Upper shell of a bench plate reader. Sizes in mm: x right and y back from the instrument's middle, z up from the bench.
- Close on the base's rim: z 71, x ±290, y -182 (-190 right of x -184) to 188. Its 1.4 tongue, 1.9 inside the edge, rises to z 73.6.
- Rest on posts for M4 screws from below: (-205, 170), (-35, 170), (240, 170), (-246, -88), all z 150; (250, -170), z 72.
- Seat a control panel, x -190 to 111, 119 long, 5 deep, rising 20.5° from y -160, z 173. Four screws hold it from below, at x -180 and 12, 37 and 82 up its slope. Its key board (x -142 to -5, 20 to 94 up the slope) and a cuvette well (x 25 to 107, y -145 to -58) stand through the seat.
- Pass a drawer rightwards at x 139: 116 wide round y -60, z 92 to 110 with its plate, sagging 1.1. Its flap folds down below it, on a frame held by two screws from inside, at y -132 and 12, z 131.
- Keep shelf spills outside.
- Clear the rear grille (x -6 to 86, to z 159) and mains inlet (x 142 to 214, to z 109).
- V-0; 70% ethanol.
- 1,000 yearly; moulds written off over five years.

Panel seat, doorway and shelf belong in one shell, and 5,000 shells pay for a mould. I injection mould it in PC-ABS V0, since mains parts lie inside. Walls are 3.5 mm, and the outer ones lean at least 2° so that they leave the mould.

The shelf lies at z 88, 4 mm under the drawer, so 1.1 mm of sag stays clear. Towards the doorway it falls 10 mm, which makes room for the flap under the drawer. The doorway's sill is at z 89, 11 mm above the foot of that ramp, and holds a spill back. The doorway, up to 130 mm wide, leaves the drawer 6 mm a side.

A 1.7 mm lip overlaps the base's tongue with 0.2 mm of play. Five bosses hang down to the posts, each bored 5 mm for a threaded insert that takes the M4 screw. The rear openings run down to the rim, so the cover can be lowered past the inlet. The cut for the fan's opening starts at y 179. Its 1° draft brings it to y 180.6 at the top edge, z 161, where the leaning wall's inner face is at y 181.4, so it goes clean through. Started at y 180, it would leave a feather of plastic up to 0.2 mm thick from z 161 down to z 157, over the grille's top slots. Six screw holes for panel and door frame are drilled, since they slant to the mould's pull.

The model, in FreeCAD:

```python
"""Cover."""

import math

import FreeCAD as App
import Part
from FreeCAD import Vector

UP = Vector(0, 0, 1)
RIGHT = Vector(1, 0, 0)
wall, seam, reveal = 3.5, 71, 0.4
half_w, front_y, rear_y = 290, -182, 188
front_draft, rear_draft, left_draft, side_draft = 3, 2, 2.5, 6
brow_y, brow_z, slope, slope_run = -177, 167, 20.5, 137
hood_y, hood_z, side_x = -25, 186, 141.8
block_x, block_y, block_z = 272, 41, 178
shelf_z, bumper_x, bumper_y = 88, -184, -190
ramp_x, ramp_half, ramp_depth = (140, 267), 83, 10
rib_pitch = 11.2
channel_xs = (-205, -35, 240)
channel_y = 170
cover_posts = [*[(x, channel_y, 150, (hood_z if x < side_x else block_z) - wall) for x in channel_xs], (-246, -88, 150, 196.5), (250, -170, 72, 84.5)]
tongues = [((-280, bumper_x - 6), front_y, 1), ((bumper_x + 12, 280), bumper_y, 1), ((-280, 280), rear_y, -1)]
fan_x = 40
grille_w = 96
grille_top = 161
inlet_x = 178
inlet_notch = (76, 112)
bezel_x, bezel_v, recess = (-190, 111.3), (18, 137), 5
bezel_screws = [(x, v) for x in (-180, 12) for v in (55, 100)]
lid_x = (20.6, 111)
port_x = sum(lid_x) / 2
lane = -60  # middle of the drawer's path
doorway_w = 130
doorway_z = (89, 128)
PANEL = App.Placement(Vector(0, brow_y, brow_z), App.Rotation(Vector(1, 0, 0), slope))
SIDE = App.Placement(Vector(side_x, lane, seam), App.Rotation(Vector(0, 1, 0), -side_draft))


def span(middle, size):
    return middle - size / 2, middle + size / 2


def grown(ends, by):
    return ends[0] - by, ends[1] + by


def above(frame):
    """The space on the +z side of a frame."""
    return Part.makeBox(1000, 1000, 1000, Vector(-500, -500, 0)).transformed(frame.toMatrix())


def outline(corners):
    """The edges of a closed polygon of (point, radius), from the last corner round to the last corner."""
    bends = []
    for i, (p, r) in enumerate(corners):
        if not r:
            bends.append((p, None, p))
            continue
        back = (corners[i - 1][0] - p).normalize()
        on = (corners[(i + 1) % len(corners)][0] - p).normalize()
        half = back.getAngle(on) / 2
        run = r / math.tan(half)
        middle = p + (back + on).normalize() * (r / math.sin(half) - r)
        bends.append((p + back * run, middle, p + on * run))
    edges = []
    for before, (start, middle, end) in zip(bends[-1:] + bends[:-1], bends):
        edges.append(Part.LineSegment(before[2], start).toShape())
        if middle is not None:
            edges.append(Part.Arc(start, middle, end).toShape())
    return edges


def block(x, y, z, r=0, angle=0):
    """A rectangle with corners r, extruded from z[0] to z[1] and narrowing by the draft angle."""
    if not angle:
        return Part.makeBox(x[1] - x[0], y[1] - y[0], z[1] - z[0], Vector(x[0], y[0], z[0]))
    sections = []
    for height, by in ((z[0], 0), (z[1], abs(z[1] - z[0]) * math.tan(math.radians(angle)))):
        (x0, x1), (y0, y1) = grown(x, -by), grown(y, -by)
        corners = [(x0, y0), (x1, y0), (x1, y1), (x0, y1)]
        sections.append(Part.Wire(outline([(Vector(u, v, height), r - by if r else 0) for u, v in corners])))
    return Part.makeLoft(sections, True, True)


def prism(corners, extent):
    """A polygon of (point, radius), extruded along extent."""
    return Part.Face(Part.Wire(outline(corners))).extrude(extent)


def beside(path, by):
    """The corners of a path, moved to its left."""
    points = [Vector(p[0], p[1], 0) for p in path]
    runs = [(b - a).normalize() for a, b in zip(points, points[1:])]
    normals = [Vector(-d.y, d.x, 0) for d in runs]
    mitres = [normals[0], *[(m + n) * (1 / (1 + m.dot(n))) for m, n in zip(normals, normals[1:])], normals[-1]]
    return [p + m * by for p, m in zip(points, mitres)]


def peg(point, way, d, length, angle=0):
    if angle:
        return Part.makeCone(d / 2, d / 2 - length * math.tan(math.radians(angle)), length, point, way)
    return Part.makeCylinder(d / 2, length, point, way)


def lean(value, angle, z):
    """Where a drafted face that crosses the seam at value lies at height z."""
    return value + (z - seam) * math.tan(math.radians(angle))


def hull(inset, front, top, rear, left, right):
    """A drafted body above the seam, drawn in by inset. front, rear, left, right: (place at the seam, draft, edge radius);
    top: its height, or the corners (y, z, radius) of its side view. The body runs on past the seam."""
    if not isinstance(top, list):
        top = [(lean(y, angle, top), top, r) for y, angle, r in (front, rear)]

    def foot(face):
        return lean(face[0], face[1], seam - 20), seam - 20

    def tip(face):
        return lean(face[0], face[1], seam + 160), seam + 160

    side = beside([foot(front), *top, foot(rear)], -inset)
    radii = [0, *[max(c[2] - inset, 1.5) for c in top], 0]
    body = prism([(Vector(-300, p.x, p.y), r) for p, r in zip(side, radii)], Vector(600, 0, 0))
    face_on = beside([foot(left), tip(left), tip(right), foot(right)], -inset)
    body = body.common(prism([(Vector(p.x, -200, p.y), 0) for p in face_on], Vector(0, 400, 0)))
    for end, face in ((0, left), (-1, right)):
        edges = sorted(body.Faces, key=lambda f: f.CenterOfMass.x)[end].Edges
        edges = sorted(edges, key=lambda e: e.CenterOfMass.z)[1:]  # all but the bottom one
        body = body.makeFillet(max(face[2] - inset, 1), edges)
    return body


def on_slope(v, n=0):
    return PANEL.multVec(Vector(0, v, n)).y


def cover_form(inset):
    """The cover as a solid, drawn in by inset."""
    rear, right = (rear_y, -rear_draft, 6), (half_w, -2, 4)
    ridge = (brow_y + slope_run, brow_z + slope_run * math.tan(math.radians(slope)), 6)
    skyline = [(lean(front_y, front_draft, brow_z), brow_z, 6), ridge, (hood_y, hood_z, 6), (lean(rear_y, -rear_draft, hood_z), hood_z, 6)]

    ramp = block((100, 280), grown(span(lane, 2 * ramp_half), inset), (shelf_z, 70), angle=5)
    fall = ramp_depth / (ramp_x[1] - ramp_x[0])
    wedge = [(90, shelf_z - inset - fall * (ramp_x[1] - 90)), (ramp_x[1], shelf_z - inset), (ramp_x[1], 99), (90, 99)]
    ramp = ramp.common(prism([(Vector(x, -200, z), 0) for x, z in wedge], Vector(0, 400, 0)))

    pocket = block(grown(bezel_x, inset + 0.8), grown((on_slope(bezel_v[0]) - 1.2, on_slope(bezel_v[1], -recess) + 0.5), inset), (222, 160), 1.5 + inset, 0.7)
    pocket = pocket.common(above(PANEL * App.Placement(Vector(0, 0, -recess - inset), App.Rotation())))

    form = hull(inset, (bumper_y, 2, 8), shelf_z, rear, (bumper_x, 2, 7.5), right)  # shelf and bumper
    form = form.cut(ramp)
    form = form.fuse(hull(inset, (front_y, front_draft), skyline, rear, (-half_w, left_draft, 5), (side_x, -side_draft, 4))).removeSplitter()  # console and hood
    form = form.fuse(hull(inset, (block_y, 3, 6), block_z, rear, (100, 3, 4), (block_x, -3, 4))).removeSplitter()  # rear block
    form = form.cut(pocket)
    return form.common(above(App.Placement(Vector(0, 0, seam + reveal - inset), App.Rotation())))


def tongue(insets, more, z):
    """Strips along the straight runs of the seam"""
    strips = [block(grown(x, more), sorted(y + way * v for v in insets), z) for x, y, way in tongues]
    for way in (1, -1):
        strips.append(block(sorted(way * (half_w - v) for v in insets), grown((front_y + 10, rear_y - 10), more), z))
    return strips


def cover_outside():
    path = [(Vector(0, -26, 0), 0), (Vector(0, 0, 0), 6), (Vector(0, 7 * math.tan(math.radians(rear_draft)), -7), 0)]
    spine = Part.Wire(outline(path)[1:])  # without the closing edge
    section = [(-0.8, -1), (0.8, -1), (1.6, 1), (-1.6, 1), (-0.8, -1)]
    groove = spine.makePipeShell([Part.makePolygon([Vector(x, -26, z) for x, z in section])], True, False)
    grooves = []
    for top, places in ((hood_z, range(-24, 11)), (block_z, range(13, 24))):  # grooves along the rear edge
        for k in places:
            grooves.append(groove.translated(Vector(k * rib_pitch - 2, lean(rear_y, -rear_draft, top), top)))
    return cover_form(0).cut(grooves)


def doorway(outer):
    """Its outer or inner part; each has the draft of its own half of the mould"""
    opening = block((120, 150), span(lane, doorway_w), doorway_z[::-1] if outer else doorway_z, angle=1)
    outside = above(App.Placement(Vector(136.35, lane, doorway_z[0]), App.Rotation(Vector(0, 1, 0), 89.3)))
    return opening.common(outside) if outer else opening.cut(outside)


drilled = True

bosses = []
for x, y, joint, end in cover_posts:
    foot = Vector(x, y, joint)
    boss = peg(foot, UP, 10, 50, -0.7)
    boss = boss.cut(peg(foot, UP, 5, 8))
    boss = boss.cut(peg(foot, UP, 4.7, end - joint, 0.5))
    bosses.append(boss)

openings = [
    doorway(True),
    doorway(False),
    block(span(fan_x, grille_w + 2), (179, 200), (seam, grille_top), angle=1),  # starts inside the leaning wall up to its top edge
    block(span(inlet_x, inlet_notch[0]), (180, 200), (seam, inlet_notch[1]), angle=1),
    block((-171, 3), (on_slope(28), on_slope(128)), (160, 215), 4, 1),  # under the keypad
    block(span(port_x, 89), (-149, -53), (160, 215), 4, 1),  # round the cuvette well
]

room = cover_form(wall).cut(bosses)
room = room.multiFuse(openings + tongue((1.7, 5), 0.5, (seam, seam + 3.3))).removeSplitter()

part = cover_outside().cut(room)
if drilled:
    holes = [peg(PANEL.multVec(Vector(x, v, -recess - 4)), PANEL.Rotation.multVec(UP), 3.4, 5) for x, v in bezel_screws]
    holes += [peg(SIDE.multVec(Vector(-4, y, 60.5)), SIDE.Rotation.multVec(RIGHT), 3.4, 5) for y in (-72, 72)]
    part = part.cut(holes)

result = part
Part.show(result)
```
